Everything that spins in a turbomolecular pump sits on this shaft, at 60,000 rpm and up to 100 °C, with 45 N of downward thrust; 2,000 are needed a year. Heights are from the lower rotor's underside: that rotor (bore 17 H5) reaches 41.75 mm and needs 0.049 to 0.065 mm of interference, the upper rotor (16 H5) reaches 56.75 with 0.029 to 0.045, a magnet carrier (12 H6) sits from 57.25 to 65.25 with 0.011 to 0.030, and a dry backup bearing (bore 6, 68.8 to 73.8) normally stays 0.15 mm clear. Below, a bonded motor magnet (bore 12) fills -3.25 to -23.25, a 0.5 mm shim and a ball bearing (bore 8, 7 wide) hang from -34.95, and an M5 nut with an 8.01 mm pilot, 3.5 mm deep, clamps them and must return to centre after each bearing change; a key then holds the shaft's top.

The fits are a few hundredths of a millimetre and must share one axis, so the shaft is turned from 17-4PH, aged, and then ground between centres. This steel hardens by ageing with little distortion, which keeps the grinding stock small.

The seats step down toward the top: 17.065, 16.045 and 12.03 mm, ground to h5. Each part therefore passes freely over the seats above its own. A 20 mm collar, 3.25 mm thick, stops the lower rotor on one side and the motor magnet on the other.

The top is 5.7 mm across, which gives 0.15 mm all round in the 6 mm backup bearing. A 3 mm hexagon socket in that end holds the shaft while the nut is turned.

The 8 mm journal runs 3 mm past the bearing. The nut's pilot centres on this ground surface, so the balance should survive a bearing change. The shoulder above the journal takes the thrust through the shim.

CAD program (build123d, mm):

```python
"""Shaft."""

from math import radians, tan
from build123d import *

EDGE = 0.4
RETAINER_SEAT = 25
END_PLAY = 0.1
HOLDER_Z = RETAINER_SEAT + END_PLAY
HOLDER_LIP = 2.7
BEARING_ID = 8
BEARING_W = 7
BEARING_Z = HOLDER_Z + HOLDER_LIP
SHIM = 0.5
MOTOR_Z = 45
MOTOR_H = 24
MAGNET_BORE = 12
MAGNET_H = 20
PLATE_Z = 64
PLATE_T = 9
REGEN_GAP = 0.25
DRAG_Z = PLATE_Z + PLATE_T + REGEN_GAP
TOOTH_H = 3
ROTOR_Z = 108
WELL_Z = 19
DRAG_FIT_D, DRAG_SHRINK, FIT_D, SHRINK = 17, 0.065, 16, 0.045  # rotors at 160 C at most and the shaft from liquid nitrogen have 0.02 of play
NECK_Z = 4
POST_FLANGE = 9
PRELOAD = 0.15
CARRIER_FIT_D = 12
CARRIER_Z = ROTOR_Z + WELL_Z + 0.5
CARRIER_FLOOR = 8
RING_Z = 18
BACKUP_ID = 6
BACKUP_W = 5
BACKUP_PLAY = 0.15
BACKUP_Z = 2.4
POST_Z = CARRIER_Z + RING_Z + PRELOAD - POST_FLANGE
SHAFT_Z = DRAG_Z - TOOTH_H
COLLAR_D, COLLAR_Z = 20, MOTOR_Z + (MOTOR_H + MAGNET_H) / 2 - SHAFT_Z
NUT_PILOT = 3.5
JOURNAL_Z, JOURNAL_TOP = BEARING_Z - NUT_PILOT + 0.5 - SHAFT_Z, BEARING_Z + BEARING_W + SHIM - SHAFT_Z
SHAFT_THREAD, SHAFT_END, SHAFT_NECK_D, SHAFT_RELIEF = (5, 0.8), JOURNAL_Z - 10, 3.9, 2
SHAFT_TOP, CENTRES = POST_Z + BACKUP_Z + BACKUP_W + 4.5 - SHAFT_Z, (2.5, 4.4)
SEATS = [(BEARING_ID, JOURNAL_Z, JOURNAL_TOP), (MAGNET_BORE - 0.02, JOURNAL_TOP, COLLAR_Z),  # ground: diameter, from, to
         (DRAG_FIT_D + DRAG_SHRINK, 0, ROTOR_Z + NECK_Z - 0.5 - SHAFT_Z), (FIT_D + SHRINK, ROTOR_Z + NECK_Z - 0.5 - SHAFT_Z, CARRIER_Z - SHAFT_Z),
         (CARRIER_FIT_D + 0.03, CARRIER_Z - SHAFT_Z, CARRIER_Z + CARRIER_FLOOR - SHAFT_Z),
         (BACKUP_ID - 2 * BACKUP_PLAY, CARRIER_Z + CARRIER_FLOOR - SHAFT_Z, SHAFT_TOP)]
SHAFT_KEY = 3
SOCKET_DEPTH = 4.5
UP, OVER = (Align.CENTER, Align.CENTER, Align.MIN), Rot(180, 0, 0)


def section(*points):
    """Half the section of a turned piece."""
    with BuildSketch(Plane.XZ) as half:
        Polygon(*[(d / 2, z) for d, z, *_ in points], align=None)
        for d, z, size in (p for p in points if len(p) == 3):
            chamfer(half.vertices().sort_by_distance((d / 2, z))[0], size)
    return half.sketch


def drilled(d, depth, thread=None, tapped=0, point=140):
    """A blind hole down from z = 0, with its thread at the major diameter."""
    mouth = [(d, -tapped), (thread, -tapped), (thread, 0)] if thread else [(d, 0)]
    with BuildPart() as hole:
        revolve(section((0, 0), (0, -depth - d / 2 * tan(radians(90 - point / 2))), (d, -depth), *mouth), Axis.Z)
    return hole.part


def shaft_blank(stock=0):
    """The shaft's turned shape, with stock on the diameters that are ground."""
    journal, seat = [d + stock for d, *_ in SEATS[:2]]
    *steps, tip = [(d + stock, z) for d, *ends in SEATS[2:] for z in ends]
    thread, relief = SHAFT_THREAD[0], JOURNAL_Z - SHAFT_RELIEF
    with BuildPart() as shaft:
        revolve(section((0, SHAFT_END), (thread, SHAFT_END, 0.6), (thread, relief), (SHAFT_NECK_D, relief), (SHAFT_NECK_D, JOURNAL_Z),
                        (journal, JOURNAL_Z, EDGE + stock / 2), (journal, JOURNAL_TOP), (seat, JOURNAL_TOP), (seat, COLLAR_Z),
                        (COLLAR_D, COLLAR_Z), (COLLAR_D, 0), *steps, (*tip, 0.25 + stock / 2), (0, SHAFT_TOP)), Axis.Z)
    return shaft.part


with BuildPart() as shaft:
    add(shaft_blank())
    add(Pos(0, 0, SHAFT_TOP) * drilled(SHAFT_KEY + 0.1, SOCKET_DEPTH + 1), mode=Mode.SUBTRACT)
    for d, end in zip(CENTRES, (Pos(0, 0, SHAFT_END), Pos(0, 0, SHAFT_TOP) * OVER)):  # it is ground between these centres
        with Locations(end):
            Cone(d / 2, 0, d / 2 * tan(radians(60)), align=UP, mode=Mode.SUBTRACT)
    with BuildSketch(Plane.XY.offset(SHAFT_TOP)):
        RegularPolygon(SHAFT_KEY / 2, 6, major_radius=False)
    extrude(amount=-SOCKET_DEPTH, mode=Mode.SUBTRACT)

result = shaft.part
```
